This pinion drives the output wheel of a small servo, the most heavily loaded mesh in the train. It is pressed into its own wheel, and the pair runs on a fixed 1.5 mm hardened pin.

Measure from the shoulder between the two, positive toward the free teeth, which point down in the servo. The output wheel has 41 teeth, module 0.3, 20°, profile shift -0.3, at 8.1 mm centres; its teeth lie from 0.2 to 3.1 mm. The next gear on the pin begins at 3.35 mm. On the other side the pinion's own wheel has a 4 mm bore, 1.5 mm thick, and a thrust shim lies at -1.6 mm.

At stall the teeth carry 109 N and the press joint 0.225 N m. The pair is lowered onto the pin, free teeth first, with the output wheel already in place. Bores under 3 mm cannot be ground here. Quantity: 2,000 a year.

Centres of 8.1 mm at module 0.3 make 54 teeth in all, so the pinion has 13. A shift of +0.3 cancels the wheel's -0.3 and is more than 13 teeth need to avoid undercut.

The 109 N on 2.9 mm of face gives roughly 1,700 MPa on the flanks. The pinion is therefore 16MnCr5, turned, hobbed and case-hardened to 60 HRC.

Free teeth 3.2 mm long cover the output wheel's whole face. Their ends are chamfered 0.2 mm because they slide into a wheel that is already there. For the same reason the bore's lead-in is at this end, which meets the pin first.

The stub is ground to 4.025 mm for a press fit in the 4 mm bore and is 1.6 mm long, up to the shim. The 1.51 mm running bore is broached before hardening and lapped after pressing. It leaves 0.9 mm of steel under the tooth roots.

The part in CadQuery (millimetres):

```python
"""Fourth pinion."""

import math
import cadquery as cq

EDGE = 0.3
MODULE, PRESSURE_ANGLE = 0.3, 20  # the first four meshes would be finer, but this is the finest hob
SLOW = 0.01  # the last two meshes are cut close: their backlash counts most at the output
TEETH, SHIFT = 13, 0.3
TIP_D = MODULE * (TEETH + 2 + 2 * SHIFT)
PIN_D = 1.5
BORE, TIGHT, PLAY = 4, 0.025, 0.01
STUB, FACE, NOSE_D = 1.6, 3.2, 3
NOSE_L = 0.1
GEAR_EDGE = 0.2  # on stub and wheel's bore alike, and on the ends of the teeth that slide into mesh


def tooth_gaps(z, length):
    """The involute gaps of a spur gear, with a tooth on +X."""
    pressure = math.radians(PRESSURE_ANGLE)
    pitch_r = MODULE * TEETH / 2
    base_r = pitch_r * math.cos(pressure)
    root_r = pitch_r - MODULE * (1.25 - SHIFT)
    outer_r = TIP_D / 2 + 0.005
    tooth = MODULE * (math.pi / 2 + 2 * SHIFT * math.tan(pressure)) - SLOW

    def flank(r, side):
        roll = math.acos(min(base_r / r, 1))
        half = math.pi / TEETH - tooth / 2 / pitch_r - (math.tan(pressure) - pressure) + math.tan(roll) - roll
        return r * math.cos(half), side * r * math.sin(half)

    start_r = max(base_r, root_r + 0.02)
    radii = [start_r + (outer_r - start_r) * (k / 5) ** 1.5 for k in range(6)]
    gap = (
        cq.Workplane("XY", origin=(0, 0, z))
        .moveTo(*flank(start_r, 1))
        .spline([flank(r, 1) for r in radii[1:]], includeCurrent=True)
        .lineTo(outer_r + MODULE, 0)
        .lineTo(*flank(outer_r, -1))
        .spline([flank(r, -1) for r in radii[-2::-1]], includeCurrent=True)
        .lineTo(*flank(root_r, -1))
        .lineTo(*flank(root_r, 1))
        .close()
        .extrude(length)
        .val()
    )
    return (
        cq.Workplane("XY")
        .polarArray(0, 180 / TEETH, 360, TEETH)
        .eachpoint(lambda loc: gap.moved(loc))
    )


bore = PIN_D + PLAY
stub = (
    cq.Workplane("XY")
    .circle((BORE + TIGHT) / 2)
    .extrude(-STUB)
    .faces("<Z")
    .edges()
    .chamfer(GEAR_EDGE)
)
toothed = (
    cq.Workplane("XY")
    .circle(TIP_D / 2)
    .extrude(FACE)
    .faces(">Z")
    .edges()
    .chamfer(GEAR_EDGE)
)
nose = cq.Workplane("XY", origin=(0, 0, FACE)).circle(NOSE_D / 2).extrude(NOSE_L)

result = (
    toothed.union(stub)
    .cut(tooth_gaps(-STUB, STUB + FACE))
    .union(nose)
    .faces(">Z")
    .workplane(origin=(0, 0, 0))
    .hole(bore)
    .faces(">Z")
    .edges(cq.selectors.RadiusNthSelector(0))
    .chamfer(EDGE)
)
```
